A small geared motor, with a gearbox 12 mm wide, 9 mm long and 10 mm high, lies in a cradle that opens downward under a toy robot's frame, and this part keeps it there. Taking the middle of the gearbox's underside as datum, level with the cradle's mouth, two bosses stand 9.1 mm to either side across the width and 0.3 mm toward the shaft, each with a 3.4 mm spigot 0.4 mm proud and a hole for a 2 mm screw with a 1.66 mm high head; a foam pad of 6.4 x 10 x 1 mm goes between part and gearbox, to be squeezed to about 0.65 mm, and a circuit board lies 3.5 mm below the datum. The gear on the motor's shaft is pushed away from the cradle with up to 3 N, 8.5 mm beyond the gearbox's end, in a dry indoor room, and 40,000 are needed a year.

The clamp has to press without hammering the gearbox's size tolerance into the screws, so the foam does the pressing and the plastic only sets its squeeze. The shaft's load levers the gearbox against the clamp with about 3 x (9 + 8.5) / 9 = 5.8 N, which injection-moulded ABS stands.

Height decides the rest. The ears are 1.5 mm thick, and with a 1.66 mm screw head they reach 3.16 mm down, which leaves 0.34 mm above the board.

In the middle a recess of 6.6 x 10.2 mm, 0.65 mm deep, holds the pad. The pad stands 0.35 mm proud before assembly and is squeezed flush by the gearbox. The plate is thickened to 1.9 mm there, so 1.25 mm remains under the foam.

Sockets of 3.5 mm, 0.5 mm deep, drop over the spigots and place the clamp before the screws go in. All features face up or down, so the tool needs no slides.

The model, in FreeCAD:

```python
"""Motor clamp. The origin lies midway between the two bosses, level with the datum but 0.3 mm nearer the shaft's end; x runs along the shaft, z up toward the gearbox."""

import FreeCAD as App
import Part
from FreeCAD import Vector

WALL = 1.5
RIB = 1.2
CLEAR_D = 2.3
EAR_D = 5.4
GEARBOX_W = 12
GEARBOX_L = 9
CLAMP_SPAN = 9.1
CLAMP_PILOT_D = 3.4
CLAMP_PILOT_H = 0.5
MOTOR_PAD, MOTOR_PAD_R, MOTOR_PAD_SEAT = (6.4, 10, 1), 1, 0.65  # the foam is squeezed 35 %
DOWN = Vector(0, 0, -1)


def rounded_block(length, width, depth, radius):
    """Block with rounded upright edges, centred on the origin, its top at z = 0."""
    block = Part.makeBox(length, width, depth, Vector(-length / 2, -width / 2, -depth))
    upright = [e for e in block.Edges if abs(e.CenterOfMass.z + depth / 2) < 1e-6]
    return block.makeFillet(radius, upright)


def make_motor_clamp():
    ears = [Vector(0, CLAMP_SPAN, 0), Vector(0, -CLAMP_SPAN, 0)]
    r = EAR_D / 2
    a, b = Vector(r, -CLAMP_SPAN, 0), Vector(r, CLAMP_SPAN, 0)
    c, d = Vector(-r, CLAMP_SPAN, 0), Vector(-r, -CLAMP_SPAN, 0)
    slot = Part.Wire([
        Part.LineSegment(a, b).toShape(),
        Part.Arc(b, Vector(0, CLAMP_SPAN + r, 0), c).toShape(),
        Part.LineSegment(c, d).toShape(),
        Part.Arc(d, Vector(0, -CLAMP_SPAN - r, 0), a).toShape(),
    ])
    clamp = Part.Face(slot).extrude(DOWN * WALL)
    clamp = clamp.fuse(rounded_block(GEARBOX_L, GEARBOX_W + 2 * RIB, WALL, 1)).removeSplitter()
    for ear in ears:
        clamp = clamp.cut(Part.makeCylinder(CLEAR_D / 2, WALL, ear, DOWN))
        clamp = clamp.cut(Part.makeCylinder(CLAMP_PILOT_D / 2 + 0.05, CLAMP_PILOT_H, ear, DOWN))
    # Seat of the foam that presses the gearbox into its cradle
    clamp = clamp.fuse(rounded_block(MOTOR_PAD[0] + 2.2, MOTOR_PAD[1] + 2.2, WALL + 0.4, MOTOR_PAD_R))
    clamp = clamp.removeSplitter()
    clamp = clamp.cut(rounded_block(MOTOR_PAD[0] + 0.2, MOTOR_PAD[1] + 0.2, MOTOR_PAD_SEAT, MOTOR_PAD_R))
    return clamp.removeSplitter()


result = make_motor_clamp()
Part.show(result)
```
